- Purpose: locks an adjustable screw nut in a brass block once a lift platform has been levelled.
- The nut's shoulder is 15.98 mm in diameter and stands 0.08 to 0.32 mm proud of the block's face. A 14.4 mm nose goes on through the clamp and must turn freely while it is loose.
- Two M4 threads in the block, 13.5 mm each side of the nut's axis.
- The block's face is 20 mm high. Two 10 mm rods pass through it, 25 mm each side of the axis.
- Load: the screw pulls the nut outward against the clamp with up to 830 N, and tries to turn it with 0.95 N·m.
- 120 a year, indoors.

The screw's thrust pulls the nut out of its seat, so this plate is in the load path and has to be stiff. I laser-cut it from 3 mm stainless sheet. The blank is flat, 37 x 20 mm with rounded corners. It covers the block's height and stops 1.5 mm short of each rod.

The 14.8 mm hole clears the nose by 0.2 mm all round and leaves a ring about 0.6 mm wide bearing on the shoulder. Two 4.5 mm holes take the M4 screws.

Because the shoulder stands proud, the plate touches it first. The screws then bend the ends down onto the block. Only 2.6 mm of plate is left on each side of the hole, and with the shoulder 0.2 mm proud the bend would ask about 900 MPa there, some four times the yield strength of 304. So the plate takes a permanent bend, and its own spring gives only about 0.85 kN, hardly more than the 830 N pull. The rest must come from the screws: tighten them to 2 N·m, which is about 2.5 kN each. Each screw sits 5 mm inside the plate's end and 5.8 mm outside the ring on the shoulder, so 5/10.8 of its tension reaches the nut. I estimate 2 x 2.5 x 5/10.8 = 2.3 kN of grip, well above the 830 N pull, and about 2.8 N·m of holding torque at a friction coefficient of 0.1. Both need a test.

The part in CadQuery (millimetres):

```python
"""Timing clamp. Bears on the timing nut's shoulder, which stands proud of the block; the screws draw its ends down onto the block."""

import cadquery as cq

SHEET_R = 1.5  # half the radius of the plate's corners
CLEAR = {2.5: 2.9, 3: 3.4, 4: 4.5, 5: 5.5, 6: 6.6}  # ISO 273 medium
MID_H = 20
KEEPER_L = 37
KEEPER_T = 3
KEEPER_BORE = 14.8
KEEPER_SCREW = 13.5

result = (
    cq.Workplane("XY")
    .rect(MID_H, KEEPER_L)
    .extrude(KEEPER_T)
    .edges("|Z")
    .fillet(2 * SHEET_R)
    .faces(">Z")
    .workplane(origin=(0, 0, KEEPER_T))
    .hole(KEEPER_BORE)
    .faces(">Z")
    .workplane(origin=(0, 0, KEEPER_T))
    .pushPoints([(0, -KEEPER_SCREW), (0, KEEPER_SCREW)])
    .hole(CLEAR[4])
)
```
